A network switch and a 12 V distribution strip need a place high in the open chassis of a crop cart, above the computer and router.

1. Two rails run front to back, 30 mm wide, with centre lines 205 mm to either side of the middle. Their undersides have an 8 mm slot for M6 slot nuts.
2. Measured from the rails' front ends, the space from 30 to 255 mm is free. The boxes below leave 70 mm under the rails.
3. The switch is 56 x 260 x 18 mm, 280 g, with two M4 threads in its base, 236 mm apart. It sheds 3 W, partly through its base.
4. The strip is 30 x 280 x 44 mm, 240 g, with two M4 threads 256 apart.
5. Nothing may stand out past the frame's 440 mm width.
6. Jolts of 3 g; humid air. Ten a year.

Both boxes are light and have flat bases, so a flat sheet under the rails is enough: 5052, 2 mm thick, cut by laser. It needs no bend.

The boxes lie side by side, 4 mm apart, which sets the depth at 92 mm. The sheet is 436 mm wide, 2 mm inside the frame at each side. Four 6.6 mm holes take screws from below into the slots.

A window of 36 x 200 mm under the switch lets air reach its base. It leaves 56 mm of sheet. Boxes and shelf weigh 0.7 kg, so at 3 g they press with 21 N. Over the 380 mm between the rails that makes 21 x 380 / 8 = 1,000 N mm, or 27 MPa at the window. The box screws also come from below, in 4.5 mm holes beyond the window's ends.

CAD program (OpenSCAD, mm):

```openscad
// Upper shelf.

$fn = 96;

CLEAR_M4 = 4.5;
CLEAR_M6 = 6.6;
BAR = 30;
HALF = BAR / 2;
WIDTH = 440;
SIDE = WIDTH / 2 - HALF;
SHEET = 2;

// Each is [x, y, length, width], placed by its middle.
SHELF_BOXES = [
    [90, -20, 56, 260],   // Network switch
    [137, -25, 30, 280],  // Distribution strip
];
UPPER_SHELF = [107, 0, 92, 436];
UPPER_SHELF_WINDOW = [92, -20, 36, 200];
UPPER_SHELF_SCREWS = [for (x = [80, 135], y = [-SIDE, SIDE]) [x, y]];
CORNER = 6;
eps = 0.01;

// The two M4 under a box, along its longer side, from its middle.
function box_screws(box) =
    let (length = box[2], width = box[3])
    [for (s = [-1, 1])
        length >= width ? [s * (length / 2 - 12), 0] : [0, s * (width / 2 - 12)]];

function box_holes(boxes) =
    [for (box = boxes, p = box_screws(box)) [box[0] + p[0], box[1] + p[1]]];

module rounded_rectangle(area, r) {
    translate([area[0], area[1]])
        offset(r = r)
            square([area[2] - 2 * r, area[3] - 2 * r], center = true);
}

module drilled(points, d) {
    for (p = points)
        translate([p[0], p[1], -eps])
            cylinder(d = d, h = SHEET + 2 * eps);
}

difference() {
    linear_extrude(height = SHEET)
        difference() {
            rounded_rectangle(UPPER_SHELF, CORNER);
            rounded_rectangle(UPPER_SHELF_WINDOW, CORNER);
        }
    drilled(UPPER_SHELF_SCREWS, CLEAR_M6);
    drilled(box_holes(SHELF_BOXES), CLEAR_M4);
}
```
